In a robot's wrist, a short cross shaft passes the drive for the tool's rotation to an idler gear. The part wanted is the gear on that shaft, 1,000 a year.

Axial datum: the face of the bearing's inner ring on which the gear stands. The outer ring, 23.2 mm across inside, is fixed and flush with it.

- Shaft: 12 mm, with a 4 × 4 × 16 mm key. A 0.5 mm shim and a circlip follow at 18 mm.
- Idler: 22 teeth, module 1.5, 20°, axis 46.5 mm away, teeth from 8.2 to 18.2 mm.
- Four fixed screw heads, 4 mm high, stand round the shaft on the datum face, between 21 and 29 mm from the axis.
- Torque up to 18 N m, reversing; about 1,850 rpm; in grease.
- The cover's bosses leave 84 mm across.
- Little play: it shows at the tool.

From the idler and its distance, the gear has 40 teeth: pitch diameter 60 mm, 63 over the tips. At 18 N m the teeth carry 18 / 0.03 = 600 N, back and forth, so I use 16MnCr5, hobbed, case-hardened and ground. Each tooth is only 0.04 mm thin, to keep the play small.

The fixed screw heads decide the shape. The teeth start 8 mm up, 4 mm above the heads, and a hub 22 mm across passes inside the ring of screws down to the bearing, where it clears the fixed outer ring by 0.6 mm all round. The teeth are 10 mm wide and face the idler's within 0.2 mm. The whole gear is 18 mm long and fills the space between bearing and shim, so it can't shift.

The 12 mm bore has a keyway 4 mm wide and 1.8 mm deep along its full length, which leaves 3.2 mm of hub above it.

The part in CadQuery (millimetres):

```python
"""Cross gear."""

import math
import cadquery as cq

BREAK = 0.5  # chamfer on turned edges and at the mouths of seats
BACKLASH = 0.04

# DIN 6885 A
KEY_W = 4
KEY_IN_HUB = 1.8

MODULE, TEETH = 1.5, 40
Z0, Z1 = 8, 18
HUB = 18  # length of the small wheels' hubs
HUB_D = 22
BORE = 12


def polar(r, angle):
    return r * math.cos(math.radians(angle)), r * math.sin(math.radians(angle))


def tooth_half(module, teeth, r, backlash=BACKLASH):
    """Half the angle, in degrees, of a 20 degree involute tooth at radius r."""
    pressure = math.radians(20)
    here = math.acos(min(1, module * teeth / 2 * math.cos(pressure) / r))
    return math.degrees((math.pi / 2 - backlash / module) / teeth + math.tan(pressure) - pressure - math.tan(here) + here)


def spur_teeth(body, module, teeth, z0, z1):
    """Cuts the gaps; a tooth stands on +X."""
    pitch = module * teeth / 2
    root, tip = pitch - 1.25 * module, pitch + 1.1 * module
    foot = max(root, pitch * math.cos(math.radians(20)))
    middle = 0.55 * foot + 0.45 * tip

    def at(r, side):
        return polar(r, side * (180 / teeth - tooth_half(module, teeth, r)))

    gap = (
        cq.Workplane("XY", origin=(0, 0, z0))
        .moveTo(*at(root, -1))
        .lineTo(*at(foot, -1))
        .threePointArc(at(middle, -1), at(tip, -1))
        .lineTo(*at(tip, 1))
        .threePointArc(at(middle, 1), at(foot, 1))
        .lineTo(*at(root, 1))
        .close()
        .extrude(z1 - z0)
        .val()
    )
    gaps = [gap.rotate((0, 0, 0), (0, 0, 1), (k + 0.5) * 360 / teeth) for k in range(teeth)]
    return body.cut(cq.Workplane("XY").newObject(gaps))


bore_r, hub_r, tip_r = BORE / 2, HUB_D / 2, MODULE * (TEETH + 2) / 2

# The half section, with its square outer edges chamfered
blank = (
    cq.Workplane("XZ")
    .polyline([
        (bore_r + BREAK, 0),
        (hub_r - BREAK, 0),
        (hub_r, BREAK),
        (hub_r, Z0),
        (tip_r - BREAK, Z0),
        (tip_r, Z0 + BREAK),
        (tip_r, HUB - BREAK),
        (tip_r - BREAK, HUB),
        (bore_r + BREAK, HUB),
        (bore_r, HUB - BREAK),
        (bore_r, BREAK),
    ])
    .close()
    .revolve(360, (0, 0), (0, 1))
)

keyway = cq.Workplane("XY").box(bore_r + KEY_IN_HUB, KEY_W, HUB, centered=(False, True, False))

result = spur_teeth(blank, MODULE, TEETH, Z0, Z1).cut(keyway)
```
